When a carton covers only part of a suction gripper, the open cups leak. This insert in each cup's stem limits that leak. It also has to stiffen the soft stem, so that the stem can be pushed straight into a hole.

- Stem: silicone, with a 6.9 mm bore, 15.5 mm deep. Its floor has a 5 mm air hole. A soft lip narrows the mouth to 5.9 mm, and the insert is pushed in past it by hand.
- Outside, the stem is 12.5 mm across and is squeezed into a rigid 12 mm hole.
- Flow: at most 5 l/min of free air at −0.25 bar.
- The air has passed a 120 micron filter. Blow-off air goes through the other way.
- 45 in each gripper, 22,500 a year.

The flow limit sets the bore. At −0.25 bar air reaches about 214 m/s and thins to 82% of its free density; through 0.8 mm (0.50 mm²) with a coefficient of 0.75 that is 4.0 l/min of free air. It is also more than six times the size of the particles that pass the filter.

A 0.8 mm core as long as the part would bend or break, so the fine bore is only 1 mm long, in a web at mid-length. Wider bores of 4.1 to 4.6 mm reach it from both ends and widen outwards for the cores. They leave a wall of about 1.4 mm, which keeps the stem round while it is pushed home.

Outside, the part is 7.3 mm, 0.4 mm over the stem's bore. A full-size band of 1.5 mm lies at the mouth; from there it tapers to a chamfered end that opens the lip. Acetal is stiff and slides into silicone easily.

CAD program (CadQuery, mm):

```python
"""Restrictor."""

import cadquery as cq

RESTRICTOR_D, RESTRICTOR_L, RESTRICTOR_BAND, ORIFICE_D = 7.3, 15.5, 1.5, 0.8

r, web = RESTRICTOR_D / 2, RESTRICTOR_L / 2

# Half section in XZ through (radius, z)
restrictor = (
    cq.Workplane("XZ")
    .polyline([
        (2.3, 0), (r, 0), (r, RESTRICTOR_BAND), (r - 0.15, RESTRICTOR_L - 1), (r - 0.6, RESTRICTOR_L), (2.2, RESTRICTOR_L),
        (2.05, web + 1.2), (ORIFICE_D / 2, web + 0.5), (ORIFICE_D / 2, web - 0.5), (2.15, web - 1.2)])
    .close()
    .revolve(360, (0, 0, 0), (0, 1, 0))
)

result = restrictor
```
